The robot's last pitching link is a small two-part housing split at z = 0; please design the +z part. Origin on the pitch axis, x toward the tool.

It swings ±100° between cheeks at z = ±19.7, whose straight edges run back at y = ±20. The pitch servo, 34 x 20 x 23 mm, has its face at z = 13.2 and spans x = −24 to 10; four lugs take 2 mm screws, and its 16 mm horn turns with the cheek.

The tool servo, 23 x 12 x 27.5 mm, has no lugs. Its face is at x = 38.9, its shaft lies along x, and it spans z = −7.5 to 15.5. A flat spring strap, with holes 22 mm apart at x = 21, presses it in. A 32 x 4 mm bearing sits at x = 42.4 to 46.4. A 12.2 x 4 x 18 mm supply module needs a place beside the pitch servo.

Stall torques are 0.87 and 0.44 N m. 3,000 a year.

Two servos at right angles only go in if the housing opens along its middle, so this is a half shell in moulded ABS, 2 mm thick.

The flat side lies at z = 19, 0.7 mm from the cheek, with a 17 mm opening for the horn. The round nose has to enclose a 32 mm bearing and is 39.4 mm across, slightly wider than the head. It is therefore cut back to the head's sides out to 22 mm from the pitch axis, or it would meet the cheeks' edges at the ends of the swing.

The pitch servo screws to four bosses. The tool servo lies in a bed of two ribs whose gap narrows to its 12 mm width. The strap's bosses end at z = −7.2, 0.3 mm short of the servo's exposed side, so the strap bows and keeps pressing. The bearing's half seat is 31.92 mm across, so closing the halves nips the ring. Ribs beside the pitch servo form the module's pocket.

The part in build123d (millimetres):

```python
"""Head horn half."""

from collections import namedtuple
from math import acos, atan2, cos, degrees, hypot, radians, sin, sqrt, tan
from build123d import *

HORN_SIDE = 1
WALL = 2
RIB = 1.2
DRAFT = 1  # outer skins
FINE = 0.6  # ribs, bosses and pockets
SEAM = 0.2  # shadow gap between two shells
TONGUE_H = 1.2
SKIN = 1  # wall left beside a tongue
PLAY = 0.1  # a side, between mouldings and what they locate
JOINT_GAP = 0.7  # between a link and its cheek
MARK_W, MARK_L, MARK_DEPTH = 2, 4, 0.4  # zero marks
Tapping = namedtuple("Tapping", "d head head_h pilot clear well boss")
ST2 = Tapping(2, 3.8, 1.6, 1.6, 2.3, 4.2, 4)
TUBE_WALL = 1.1
SCREW_FLOOR = 2  # plastic under a head
PILOT_DEPTH = 7.5
POST_Z = -TONGUE_H  # where the posts of two half shells meet
Horn = namedtuple("Horn", "d square thread clear pilot well spline root collar floor dowel dowel_l dowel_r grip")
SMALL_HORN = Horn(16, 8, 2, 2.3, 6.6, 4.4, 4, 3.6, 6, 2.2, 2.5, 8, 5.8, 0.005)
HORN_Z = 6.5
Servo = namedtuple("Servo", "length width height nose step boss horn")
SMALL_SERVO = Servo(34, 20, 23, 10, 12, 9, SMALL_HORN)
MINI_SERVO = Servo(23, 12, 27.5, 7.5, 0, 9, SMALL_HORN)  # the 6 V class of the STS3032, slim enough for the nose
LUG_INSET = 2.5
SERVO_SINK = HORN_Z - JOINT_GAP  # the servo's face under the link's side
Coupling = namedtuple("Coupling", "length width height nose grip latch pitch")
WRIST_COUPLING = Coupling(10, 6.1, 4.2, 3, 1.5, 0, 1.25)
Bearing = namedtuple("Bearing", "bore outer width land lip ball")
ARM_BEARING = Bearing(25, 32, 4, 27.4, 30, 1.6)
SEAT_GRIP = 0.08
Hub = namedtuple("Hub", "horn bearing neck flange_z seat_z top pilot pilot_h square cable_r cable_d cable_bore")
FLANGE_HUB = Hub(SMALL_HORN, ARM_BEARING, 10, 2.5, 3.5, 7.5, 6.6, 1, 8, 0, 0, 0)
LIP_T = 1.2
IDLER_RECESS = 1
IDLER_BORE = 11.6
IDLER_KEY_D = 3
IDLER_SCREW_R, IDLER_SCREWS, IDLER_ANGLE = 8.2, 3, 0
IDLER_BOSS_H = 5.5
Cheek = namedtuple("Cheek", "radius length corner inner face screws horn coupling cradle")  # cradle: x, y and angle of the coupling's mouth
WRIST = Cheek(20, 52.8, 0, 19.7, 30.7, ((-10, 15), (-10, -15), (-44, 11.2), (-44, -11.2)), SMALL_HORN, WRIST_COUPLING, (-34, 0, 0))
HEAD_HALF = WRIST.inner - JOINT_GAP
HEAD_R, HEAD_TAIL_X, HEAD_TAIL_R, HEAD_EDGE = 24.2, -10, 22.7, 2
NOSE_R, NOSE_START, NOSE_END = 19.7, 11, 47.6
NOSE_RELIEF_R = 22  # so far the nose is cut back to the head's sides, for the cheeks' straight edges at the ends of its swing
J6_SERVO_X = NOSE_END - LIP_T - FLANGE_HUB.top
HEAD_SCREWS = [(x, s * y) for x, y in ((-20, 14), (33, 12)) for s in (1, -1)]
J5_RIBS, J6_RIBS = (-12, 2), (15.5, 26.5)
STRAP_X = 21
STRAP_SPAN = 22
STRAP_PRESS = 0.3  # how far the servo bows it
STRAP_Z = STRAP_PRESS - MINI_SERVO.nose
REGULATOR = (12.2, 4, 18)  # the J6 servo's 6 V supply, beside the J5 servo


def lean(height, draft=FINE):
    return abs(height) * tan(radians(draft))


def polar(r, angle, centre=(0, 0)):
    return centre[0] + r * cos(radians(angle)), centre[1] + r * sin(radians(angle))


def belt(*circles):
    """The outline that a belt takes round circles (x, y, r), listed anticlockwise."""
    pairs = list(zip(circles, circles[1:] + circles[:1]))
    normals = [degrees(atan2(b[1] - a[1], b[0] - a[0]) - acos((a[2] - b[2]) / hypot(b[0] - a[0], b[1] - a[1]))) for a, b in pairs]
    with BuildSketch() as outline:
        with BuildLine():
            for k, (a, b) in enumerate(pairs):
                start, sweep = normals[k - 1], (normals[k] - normals[k - 1]) % 360
                ThreePointArc(*(polar(a[2], start + sweep * f, a) for f in (0, 0.5, 1)))
                Line(polar(a[2], normals[k], a), polar(b[2], normals[k], b))
        make_face()
    return outline.sketch


def arch(x, y, r, end):
    """A half round about (x, y) whose sides run along x to a square end."""
    way = 1 if x > end else -1
    with BuildSketch() as outline:
        with BuildLine():
            ThreePointArc((x, y - way * r), (x + way * r, y), (x, y + way * r))
            Polyline((x, y + way * r), (end, y + way * r), (end, y - way * r), (x, y - way * r))
        make_face()
    return outline.sketch


def plate(x0, x1, y0, y1, corner=0, grow=0):
    with BuildSketch() as outline:
        with Locations(((x0 + x1) / 2, (y0 + y1) / 2)):
            Rectangle(abs(x1 - x0) + 2 * grow, abs(y1 - y0) + 2 * grow)
        if corner:
            fillet(vertices(), corner + grow)
    return outline.sketch


def drafted(outline, z0, z1, draft=0):
    """The outline drawn from z0 to z1, up or down; it narrows on its way by the draft."""
    with BuildPart() as solid:
        face = outline.face()
        extrude(face if face.normal_at().Z > 0 else -face, abs(z1 - z0), dir=(0, 0, 1), taper=draft)
        if z1 < z0:
            mirror(about=Plane.XY, mode=Mode.REPLACE)
    return Pos(0, 0, z0) * solid.part


def pin(d, z0, z1, at=(0, 0), grow=0):
    """A round boss or hole that is d across at z0 and widens toward z1 by the draft."""
    plane, h = Plane((*at, z0), x_dir=(1, 0, 0), z_dir=(0, 0, 1 if z1 > z0 else -1)), abs(z1 - z0)
    return Solid.make_cone(d / 2, d / 2 + lean(h, grow), h, plane) if grow else Solid.make_cylinder(d / 2, h, plane)


def pilot(d, mouth, floor, at):
    """A drafted hole for a thread-forming screw."""
    return pin(d - lean(mouth - floor), floor, mouth, at, FINE)


def rib(x0, x1, y0, y1, tip, root):
    """A rib or pocket that has these sizes at its tip and widens toward its root."""
    return drafted(plate(x0, x1, y0, y1, grow=lean(root - tip)), root, tip, FINE)


def web(a, b, width, tip, root):
    """A rib with round ends from a to b."""
    r = width / 2 + lean(root - tip)
    return drafted(belt((*a, r), (*b, r)), root, tip, FINE)


def slab(outline, z0, z1, edge, square_end=None):
    """A drafted slab whose outer edge is chamfered, except along a square end at that x."""
    with BuildPart() as solid:
        add(drafted(outline, z0, z1, DRAFT))
        top = faces().sort_by(Axis.Z)[-1 if z1 > z0 else 0]
        chamfer([e for e in top.edges() if square_end is None or abs(e.center().X - square_end) > 1], edge)
    return solid.part


def inner_edge(edge, wall):
    return edge - wall * (2 - sqrt(2))


def turned(*corners):
    """A solid of revolution about z through corners (r, z)."""
    with BuildPart() as solid:
        with BuildSketch(Plane.XZ):
            Polygon(*corners, align=None)
        revolve(axis=Axis.Z)
    return solid.part


ALONG_X = Rot(0, 90, 0)  # z of a feature along x of the piece


def lugs(servo):
    return [(x, s * (servo.width / 2 - LUG_INSET)) for x in (servo.nose - LUG_INSET, servo.nose - servo.length + LUG_INSET) for s in (1, -1)]


def servo_holes(servo, half):
    face = half - SERVO_SINK
    return [pin(servo.horn.d + 1, face, half), *(pilot(ST2.pilot, face, half - SKIN - 0.1, at) for at in lugs(servo))]


IDLER_HOLES = [polar(IDLER_SCREW_R, IDLER_ANGLE + k * 360 / IDLER_SCREWS) for k in range(IDLER_SCREWS)]
IDLER_KEY = polar(IDLER_SCREW_R, IDLER_ANGLE + 180)


def idler_seat(half):
    """The pad and bosses inside the wall that the idler is screwed to."""
    floor = IDLER_RECESS - half
    return [pin(ARM_BEARING.bore + 2 * WALL, floor + WALL, -half), *(pin(ST2.boss + 0.4, floor + IDLER_BOSS_H, -half, at, FINE) for at in IDLER_HOLES)]


def idler_holes(half):
    """The idler's recess, in which a peg that clocks it is left standing, its bore and its pilots."""
    floor = IDLER_RECESS - half
    recess = pin(ARM_BEARING.bore + SEAT_GRIP + 2 * PLAY, floor, -half) - pin(IDLER_KEY_D - 3 * PLAY, floor, PLAY - half, IDLER_KEY)
    return [recess, pin(IDLER_BORE, floor, floor + IDLER_BOSS_H), *(pin(ST2.pilot, floor, floor + IDLER_BOSS_H, at) for at in IDLER_HOLES)]


def shell_posts(screws, side, root, walls=None):
    """Bosses in the horn half and screw tubes in the idler half; tied to the wall."""
    d = ST2.boss if side == HORN_SIDE else ST2.well + 2 * TUBE_WALL
    posts = [pin(d, POST_Z, side * root, at, FINE) for at in screws]
    ties = [web(at, wall, RIB if side == HORN_SIDE else d - 2, POST_Z, side * root) for at, wall in zip(screws, walls or ()) if wall]
    return posts + ties


def shell_holes(screws, side, depths):
    if side == HORN_SIDE:
        return [pilot(ST2.pilot, POST_Z, POST_Z + PILOT_DEPTH, at) for at in screws]
    return [hole for at, depth in zip(screws, depths) for hole in (pin(ST2.well, POST_Z - SCREW_FLOOR, -depth - 6, at, FINE), pin(ST2.clear, 0, -depth, at))]


def add_tongue(outline, side):
    """The horn half gets the tongue and the idler half its rebate; outline is a function of the inset."""
    if side == HORN_SIDE:
        add(drafted(outline(SKIN + PLAY), SEAM, -TONGUE_H))
    else:
        add(drafted(outline(SKIN), 0, -TONGUE_H), mode=Mode.SUBTRACT)


def roll_bore(hub, servo_x, y):
    """The seat of a rolling joint's bearing between its two lips; the halves' screws nip the ring."""
    lip, seat, near = ARM_BEARING.lip / 2, (ARM_BEARING.outer - SEAT_GRIP) / 2, hub.seat_z - PLAY
    back = near - LIP_T - 2 * PLAY
    corners = [(0, back), (lip, back), (lip, near), (seat, near), (seat, hub.top), (lip, hub.top), (lip, hub.top + 4), (0, hub.top + 4)]
    return Pos(servo_x, y) * ALONG_X * turned(*corners)


def roll_servo_room(servo, y, play):
    """The drafted gap in the horn half's ribs that guides a rolling joint's servo in, tail first."""
    return rib(0, 60, y - servo.width / 2 - play, y + servo.width / 2 + play, servo.length - servo.nose, -1)


def zero_mark(x):
    """A short groove that runs back from a gap at x."""
    return arch(x - MARK_L + MARK_W / 2, 0, MARK_W / 2, x + 1)


def head_outline(inset):
    return belt((0, 0, HEAD_R - inset), (HEAD_TAIL_X, 0, HEAD_TAIL_R - inset))


def head_form(side, wall=0):
    start, inset = (-side * 2 * TONGUE_H, wall - lean(2 * TONGUE_H, DRAFT)) if wall else (side * SEAM / 2, 0)
    end = J6_SERVO_X + FLANGE_HUB.seat_z - PLAY - LIP_T if wall == WALL else NOSE_END - wall
    with BuildPart() as nose:
        add(ALONG_X * Rot(0, 0, 90 - 90 * side) * pin(2 * (NOSE_R - wall), NOSE_START + wall, end + 1))
        add(drafted(plate(-10, end, -30, 30), start, side * 30, FINE), mode=Mode.INTERSECT)
        add(pin(2 * (NOSE_RELIEF_R + wall), side * (HEAD_HALF - wall), side * 30), mode=Mode.SUBTRACT)  # clears the fork's cheek
    with BuildPart() as form:
        add(slab(head_outline(inset), start, side * (HEAD_HALF - wall), inner_edge(HEAD_EDGE, wall)))
        add(nose.part)
    return form.part


STRAP_SCREWS = [(STRAP_X, s * STRAP_SPAN / 2) for s in (1, -1)]
REGULATOR_AT = (sum(J5_RIBS) / 2, -SMALL_SERVO.width / 2 - REGULATOR[1] / 2 - 2 * PLAY, HEAD_HALF - WALL - REGULATOR[2])
side = HORN_SIDE

root = side * (NOSE_R + 1)
walls = [(HEAD_TAIL_X + (x - HEAD_TAIL_X) * 1.2, y * 1.2) if x < 0 else None for x, y in HEAD_SCREWS]
x, y, z = REGULATOR_AT
with BuildPart() as room:
    add(head_form(side, WALL))
    add(shell_posts(HEAD_SCREWS, side, abs(root), walls), mode=Mode.SUBTRACT)
    if side == HORN_SIDE:
        with BuildPart(mode=Mode.SUBTRACT):  # the J6 servo's bed
            add([rib(v - RIB / 2, v + RIB / 2, -25, 25, 2 * TONGUE_H, root) for v in J6_RIBS])
            add(roll_servo_room(MINI_SERVO, 0, 0), mode=Mode.SUBTRACT)
        add([pin(ST2.boss + 0.4, HEAD_HALF - SERVO_SINK, HEAD_HALF, at, FINE) for at in lugs(SMALL_SERVO)], mode=Mode.SUBTRACT)
        add([rib(v - RIB / 2, v + RIB / 2, s * (SMALL_SERVO.width / 2 + 0.2), s * 30, 2 * TONGUE_H, root) for v in J5_RIBS for s in (1, -1)], mode=Mode.SUBTRACT)
        back = y - REGULATOR[1] / 2 - 3 * PLAY
        add(rib(*J5_RIBS, back - RIB, back, 2 * TONGUE_H, root), mode=Mode.SUBTRACT)  # closes the regulator's pocket
    else:
        add([*idler_seat(HEAD_HALF), rib(x - RIB / 2, x + RIB / 2, y + REGULATOR[1] / 2 - 0.3, -30, z - 3 * PLAY, root)], mode=Mode.SUBTRACT)  # and keeps the regulator in it
with BuildPart() as half:
    add(head_form(side))
    add(drafted(plate(J6_SERVO_X - 4, NOSE_END, -NOSE_R, NOSE_R, grow=-SKIN), 0, side * SEAM))  # the halves close on the bearing
    add_tongue(lambda inset: head_outline(inset) + plate(0, J6_SERVO_X - 1, -NOSE_R, NOSE_R, grow=-inset), side)
    add([room.part, roll_bore(FLANGE_HUB, J6_SERVO_X, 0)], mode=Mode.SUBTRACT)
    holes = shell_holes(HEAD_SCREWS, side, [HEAD_HALF] * 2 + [14] * 2)
    if side == HORN_SIDE:
        add([pin(ST2.boss + 0.2, STRAP_Z, root, at, FINE) & ALONG_X * pin(2 * NOSE_R - WALL, 0, NOSE_END) for at in STRAP_SCREWS])
        holes += [pilot(ST2.pilot, STRAP_Z, STRAP_Z + PILOT_DEPTH, at) for at in STRAP_SCREWS]
        holes += servo_holes(SMALL_SERVO, HEAD_HALF) + [drafted(zero_mark(NOSE_END - 0.6), root, NOSE_R - MARK_DEPTH)]
    else:
        holes += idler_holes(HEAD_HALF)
    add(holes, mode=Mode.SUBTRACT)

result = half.part
```
